The outlet valve of a small vacuum pump is a thin steel reed that the air lifts off a port. A stop above it must limit the lift, or the reed will crack. Lengths run from the axis of the fixing screw toward the port, in mm.
- Reed: 9 wide and 0.1 thick, flat on the plate, with its tip at 23.5. Its root must be clamped as far as 4; beyond that it bends.
- Port: 6 across, centred at 19. The reed should lift 1.5 there.
- Valve plate: root and reed lie in a pocket 9.2 wide and 1.3 deep, with an M3 thread at 0. The pocket's end is round, of radius 4.6 about −4.
- Screw head: 5.7 across.
- The reed strikes 23 times a second for 4,000 hours. Allow for 0.1 MPa on the port's area.
- Workshop air, sometimes damp, flows round it.
- Make 40,000 a year.

One bent strip can clamp the reed's root and stop its lift. It is stamped from 1 mm stainless steel 304, which damp air doesn't rust.

The root is flat from −4 to 4 mm, so the reed is held exactly as far as it should be. There the strip turns up by 6°. Over the port's centre it stands 14.5 × tan 6° = 1.5 mm above the closed reed. The bend is rounded, so the reed has no sharp edge to fold over there. The strip's free end lies at 21.4, and the reed, which runs on to 23.5, strikes its lower edge first. A sharp edge or a burr there would nick the reed and start a crack. So the strip is stamped with the burr on the top face and then tumbled, which rounds the lower edges by at least 0.1 mm; the free end's is drawn with that radius.

The strip is 9 mm wide, as wide as the reed. The sides of the 9.2 mm pocket keep both in line with the port, and a single screw is enough.

The air can push with 0.1 × 28 = 2.8 N. From the edge of the screw's head that bends the strip with 2.8 × 16 = 45 N mm, or 30 MPa, so the stop hardly gives. The 3.2 mm hole ends 2.4 mm before the bend and isn't pulled out of shape in the press.

CAD program (build123d, mm):

```python
"""Restraint. Clamps the exhaust reed's root and stops its lift."""

from build123d import *

CLEAR = {3: 3.2, 4: 4.5, 5: 5.5, 6: 6.6}
REED_W = 9
ROOT_L = 8
RESTRAINT_L, RESTRAINT_T, LIFT_ANGLE, BEND_R = 17, 1, 6, 4
EDGE_R = 0.1  # the least that tumbling leaves on the lower edges; the burr is on the top face

with BuildPart() as restraint:
    with BuildSketch(Plane.XZ):
        with BuildLine():
            root = Line((-ROOT_L / 2, 0), (ROOT_L / 2, 0))
            bend = JernArc(root @ 1, root % 1, BEND_R + RESTRAINT_T, LIFT_ANGLE)
            PolarLine(bend @ 1, RESTRAINT_L, LIFT_ANGLE)
            offset(amount=RESTRAINT_T, side=Side.LEFT)
        make_face()
    extrude(amount=REED_W / 2, both=True)
    Hole(CLEAR[3] / 2)
    fillet(restraint.edges().sort_by(Axis.X)[-1], EDGE_R)  # the free end's lower edge, which the reed strikes first

result = restraint.part
```
